Each of a robot's 18 small joint drives ends in a turning flange that passes 50 N m from a planet carrier to the next limb, so 7,200 are needed a year. Taking its outer face as z = 0 with the drive below, the limb has a 43 mm pilot bore 1.5 deep and brings six M4 screws and a 3 mm dowel on a 28 mm circle; a crossed roller bearing of 35 bore and 8 width lies from z = -4 to -12. The carrier meets the bearing's ring at z = -12 with three pegs, 6 mm across and 3 high on a 26 mm circle, each tapped M3 and bearing on lands 2.4 wide, a cable tube of 7.94 mm comes up the middle to z = -6, and in some joints a coupling tongue 6.95 wide, 35 long and 2.4 high drives from the outer face instead of the limb's pilot.

Three pegs carry the torque: 50 / (3 × 0.013) = 1.28 kN each, on a land of 2.4 × 2.85 mm, which is 187 MPa. Beside each peg hole only 1.5 mm is left to the bearing seat. Both point to steel, so the flange is turned from 42CrMo4.

The 35 mm bearing seat is ground, 0.01 over size for a light press. It ends 0.15 mm short of the ring, so the M3 screws through the flange clamp the ring between flange and carrier. Their heads sit in counterbores 5.5 mm deep, clear of the limb.

Six blind M4 threads give 6 mm of engagement, and 2 mm of metal stays between them and the sunk heads. A slot 7 wide and 2.5 deep across the face takes the coupling's tongue; every flange has it, so one part serves all joints. The cable's way opens from 7.1 to 18 mm, so that no sharp edge meets the cable.

The model, in build123d:

```python
"""Small output flange."""

import math
from collections import namedtuple
from dataclasses import dataclass
from build123d import *

GAP = 1  # between links that turn on each other
PILOT = 1.5  # depth to which an output flange enters its link
SLIP = 0.04  # play of a pilot
BOND = 0.06  # play of a bonded seat
PIN_FIT = 0.02
NIP = 0.15  # by which a clamped bearing ring stands out of its seat; its width is held to 0 / -0.12 (ISO 492)
SEAT_STOCK = 0.5
RACE_FIT = 0.01  # interference of a bearing's ring
LEAD = 0.4  # lead-in chamfer
HUB_WALL = 4  # under the heads of the output screws
CABLE_MOUTH = 19  # in the middle of each hub
PITCH = {2.5: 0.45, 3: 0.5, 4: 0.7, 5: 0.8, 6: 1, 8: 1.25, 10: 1, 16: 1}  # ISO 261
CLEAR = {2.5: 2.9, 2.9: 3.4, 3: 3.4, 4: 4.5, 5: 5.5, 6: 6.6}  # ISO 273 medium
CAP_HEAD = {2.9: 5.5, 3: 5.5, 4: 7, 5: 8.5, 6: 10}  # ISO 4762
X = Vector(1, 0, 0)
Z = Vector(0, 0, 1)
RING_TO_SUN = 4  # in teeth
LIP = 1.5
WINDING_ROOM = 2.5
CARRIER_PLATE, PLANET_ROOM = 2, 1  # the room beside both stages' planets, all together
RING_FLANGE_THICK = 1.5
RING_WALL = 1
DRIVE_SLOT, DRIVE_SLOT_DEPTH, DRIVE_SLOT_TURN = (39, 7, 2), 2.5, 60  # across the small flange, for a turntable's coupling: length, width, corner
BALL_WIDTH = 5
SPRING_ROOM = 0.6
TUBE = 7.938
TUBE_WALL = 0.4
BOARD, BOARD_ROOM, LID = 1.6, 3.7, 1.2
LID_RIM = 5.5


@dataclass(frozen=True)
class Module:
    """One size of joint module. Its output face lies on z = 0 and its body below; the levels are depths under that face."""
    name: str
    dia: float
    length: float
    wall: float  # of the link that it is screwed to
    cross: tuple  # crossed roller bearing: bore, outside, width, inner ring
    cross_at: float
    flange: float
    spigot: float
    screw: float
    circle: float
    hub_screw: float
    hub_circle: float
    dowel: float
    tooth: float  # gear module
    sun: int  # teeth
    planet: int
    shift: float  # of the suns' profile
    faces: tuple  # width of the slow and of the fast stage
    peg: tuple  # of the planet carrier in the flange: diameter, length
    peg_circle: float
    ring: float
    ring_pin: tuple  # diameter, length
    pin_circle: float  # where the small module's radial pins end, which leaves its ring gear a rim of 1.2 tooth depths; in the large one, the circle on which the pins stand
    shield_wall: float
    stator: float
    stack: float
    rotor: float
    ball: tuple  # rotor bearing: bore, outside
    disc: tuple  # on the rotor shaft: its distance from the front bearing, thickness
    sleeve: tuple  # of the fast sun, in the shaft: diameter, length
    bridge: tuple  # of the transistors on the driver board: radius, width
    lead: tuple  # of a phase lead: radius of its pad, diameter
    lead_hole: float  # radius at which it passes the rear plate, behind the end winding
    amps: float  # in a phase, at the peak torque
    peak: float  # N m
    rpm: float  # of the motor

    nose = property(lambda m: PILOT + GAP + m.wall)
    cast_nose = property(lambda m: m.nose + SEAT_STOCK)
    lip_at = property(lambda m: m.nose + LIP)
    flanged = property(lambda m: m.cross_at < m.nose)  # the output bearing's own outer ring is spigot and lip
    nested = property(lambda m: m.ring < m.rotor_bore)  # the gear set lies inside the rotor
    gear_at = property(lambda m: m.cross_at + m.cross[2])
    ring_at = property(lambda m: m.gear_at + CARRIER_PLATE)
    shield_at = property(lambda m: m.ring_at + sum(m.faces) + LIP + PLANET_ROOM)
    stack_at = property(lambda m: (m.ring_at + RING_FLANGE_THICK if m.nested else m.shield_at + m.shield_wall) + WINDING_ROOM)
    plate_at = property(lambda m: m.stack_at + m.stack + WINDING_ROOM)
    board_at = property(lambda m: m.length - LID - BOARD_ROOM - BOARD)
    lid_at = property(lambda m: m.board_at + BOARD)
    front_ball_at = property(lambda m: m.shield_at + 1 + SPRING_ROOM)
    rear_ball_at = property(lambda m: m.plate_at - BALL_WIDTH)
    shoulder = property(lambda m: m.cross[1] - 4)  # the housing's bore behind the output bearing
    ledge = property(lambda m: m.stator - 1)  # and before the stator
    shield = property(lambda m: m.ring - 2 * RING_WALL if m.nested else m.ledge)
    plate = property(lambda m: m.dia - 4)
    rotor_bore = property(lambda m: m.rotor - 7)
    lid_circle = property(lambda m: m.plate - LID_RIM - 0.5)
    sun_circle = property(lambda m: m.tooth * m.sun)
    ring_circle = property(lambda m: m.sun_circle * RING_TO_SUN)
    planet_circle = property(lambda m: m.ring_circle - m.tooth * m.planet)


SMALL = Module("Small", dia=62, length=60, wall=3, cross=(35, 51, 8, 42), cross_at=4, flange=43, spigot=48, screw=3, circle=56.5, hub_screw=4, hub_circle=28, dowel=3,
               tooth=0.5, sun=24, planet=36, shift=0.5, faces=(5, 2), peg=(6, 3), peg_circle=26, ring=55, ring_pin=(4, 5), pin_circle=52, shield_wall=1,
               stator=56, stack=20, rotor=44, ball=(12, 21), disc=(1, 7), sleeve=(10, 14), bridge=(17.2, 4), lead=(20.9, 1.7), lead_hole=22.3, amps=32, peak=50, rpm=8400)
LARGE = Module("Large", dia=86, length=62, wall=4, cross=(50, 66, 8, 55.5), cross_at=8, flange=55, spigot=64, screw=4, circle=77, hub_screw=5, hub_circle=36, dowel=4,
               tooth=0.6, sun=21, planet=31, shift=0.55, faces=(12, 3), peg=(8, 4), peg_circle=39, ring=56, ring_pin=(3, 10), pin_circle=75, shield_wall=2,
               stator=80, stack=27, rotor=65, ball=(17, 26), disc=(0.7, 3), sleeve=(13, 12), bridge=(25, 8), lead=(31.6, 2.6), lead_hole=33.3, amps=71, peak=145, rpm=6400)
SLOT_PLAY = 0.04
Cut = namedtuple("Cut", "kind at way d depth along", defaults=(Vector(),))  # a machined round feature: its mouth, its way into the piece, and a slot's straight length


def block(x0, x1, y0, y1, z0, z1):
    return Solid.make_box(abs(x1 - x0), abs(y1 - y0), abs(z1 - z0), Plane((min(x0, x1), min(y0, y1), min(z0, z1))))


def post(d, at, way, length, draft=0):
    plane = Plane(Vector(at), z_dir=way)
    return Solid.make_cone(d / 2, d / 2 + length * math.tan(math.radians(draft)), length, plane) if draft else Solid.make_cylinder(d / 2, length, plane)


def ring_of(circle, turns):
    return [Vector(circle / 2 * math.cos(math.radians(t)), circle / 2 * math.sin(math.radians(t))) for t in turns]


def chamfered(profile):
    """Points (radius, z) of a closed profile given as (diameter, z) or (diameter, z, chamfer)."""
    corners, points = [Vector(p[0] / 2, p[1]) for p in profile], []
    for k, (given, here) in enumerate(zip(profile, corners)):
        neighbours = corners[k - 1], corners[(k + 1) % len(corners)]
        points += [here + (n - here).normalized() * given[2] for n in neighbours] if len(given) > 2 else [here]
    return [(p.X, p.Y) for p in points]


def half_section(profile):
    """The sketch that is revolved about z."""
    return Face(Wire.make_polygon([(r, 0, z) for r, z in chamfered(profile)]))


def revolved(profile):
    return Solid.revolve(half_section(profile), 360, Axis.Z)


def turned(profile, cuts=()):
    with BuildPart() as piece:
        revolve(half_section(profile), Axis.Z)
        if cuts:
            add(cutters(cuts), mode=Mode.SUBTRACT)
    return piece.part


def tap_drill_depth(cut):
    return cut.depth + 1.6 * PITCH[cut.d]


def cutters(cuts):
    """What the tools take away. drill: a through hole; flat: a counterbore; pocket: a milled round; seat: the same with a lead-in;
    floor: a faced round; back: the same behind a wall; groove: an undercut at a pocket's floor; journal: a round left standing; ream: a dowel hole; slot: an oblong one;
    tap: a blind thread; thread: a through thread; sink: a 90 degree countersink."""
    solids = []
    for cut in cuts:
        d, depth = cut.d, cut.depth
        if cut.kind == "slot":
            a, r = cut.along.length / 2, (d + SLOT_PLAY) / 2
            solids.append(frame(cut.at, cut.way, cut.along) * joined(block(-a, a, -r, r, 0, depth), *(post(2 * r, X * end, Z, depth) for end in (a, -a))))
            continue
        if cut.kind == "tap":
            core, end = d - PITCH[d], tap_drill_depth(cut)
            side = [(d, 0), (d, depth), (core, depth), (core, end), (0, end + 0.3 * core)]
        elif cut.kind == "ream":
            side = [(d, 0), (d, depth), (d - 0.2, depth), (d - 0.2, depth + 0.6), (0, depth + 0.6 + 0.3 * (d - 0.2))]
        elif cut.kind == "sink":
            side = [(d, -depth), (d, 0), (0, d / 2)]
        elif cut.kind == "seat":
            side = [(d + 2 * LEAD, 0), (d, LEAD), (d, depth), (0, depth)]
        elif cut.kind == "journal":
            side = [(d - 2 * LEAD, 0), (d, LEAD), (d, depth), (d + 6, depth), (d + 6, -1), (0, -1)]
        else:
            side = [(d, 0), (d, depth), (0, depth)]
        solids.append(Plane(Vector(cut.at), z_dir=cut.way) * revolved([(0, side[0][1]), *side]))
    return solids


def tapped(d, at, way, engaged):
    """A blind thread for a screw that enters so far."""
    return Cut("tap", at, way, d, round(engaged + 1.6 * PITCH[d], 1))


def frame(at, z_dir, x_dir=None):
    return Location(Plane(origin=Vector(at), x_dir=x_dir, z_dir=z_dir))


def whole(shapes):
    """The result of a boolean as one shape."""
    solids = shapes.solids()
    return solids[0] if len(solids) == 1 else Compound(solids)


def joined(a, *others):
    return whole(a.fuse(*others))


HUB_TURNS = range(30, 360, 60)
POST_TURNS = (0, 120, 240)
DOWEL_TURN = 180
HUB_ENGAGED = {SMALL: 6, LARGE: 8}
DOWEL_LENGTH = 8
TUBE_AT = 6
PEG_HEAD_AT = 5.5


def flange_profile(m, stock=0):
    """Pilot, bearing seat, and a bell mouth for the cable. The seat is shorter than the ring; stock is left on it for grinding."""
    way, socket, seat, end = round(TUBE - 2 * TUBE_WALL, 1), round(TUBE + BOND, 1), m.cross[0] + RACE_FIT + 2 * stock, NIP - m.gear_at
    return [(CABLE_MOUTH - 1, 0), (m.flange - SLIP, 0, LEAD), (m.flange - SLIP, -m.cross_at), (seat, -m.cross_at),
            (seat, end, LEAD + stock), (socket, end, LEAD), (socket, -TUBE_AT), (way, -TUBE_AT), (way, -TUBE_AT + 1)]


def flange_cuts(m):
    """The carrier's three pegs drive the flange, and a screw in each draws the two together on the output bearing's inner ring."""
    pegs = ring_of(m.peg_circle, POST_TURNS)
    return [*(tapped(m.hub_screw, p, -Z, HUB_ENGAGED[m]) for p in ring_of(m.hub_circle, HUB_TURNS)),
            *(cut for p in pegs for cut in (Cut("flat", p, -Z, CAP_HEAD[m.screw] + 0.5, PEG_HEAD_AT), Cut("drill", p, -Z, CLEAR[m.screw], m.gear_at))),
            *(Cut("ream", p, -Z, m.dowel - PIN_FIT, DOWEL_LENGTH - HUB_WALL + 0.5) for p in ring_of(m.hub_circle, [DOWEL_TURN])),
            *(Cut("ream", p + Z * (NIP - m.gear_at), Z, *m.peg) for p in pegs)]


FLANGE_SLOT = Rot(0, 0, DRIVE_SLOT_TURN)
profile = flange_profile(SMALL)
cuts = flange_cuts(SMALL)
slot = FLANGE_SLOT

with BuildPart() as piece:
    add(turned(profile, cuts))
    with BuildSketch(Plane(slot)):
        RectangleRounded(*DRIVE_SLOT)
    extrude(amount=-DRIVE_SLOT_DEPTH, mode=Mode.SUBTRACT)

result = piece.part
```
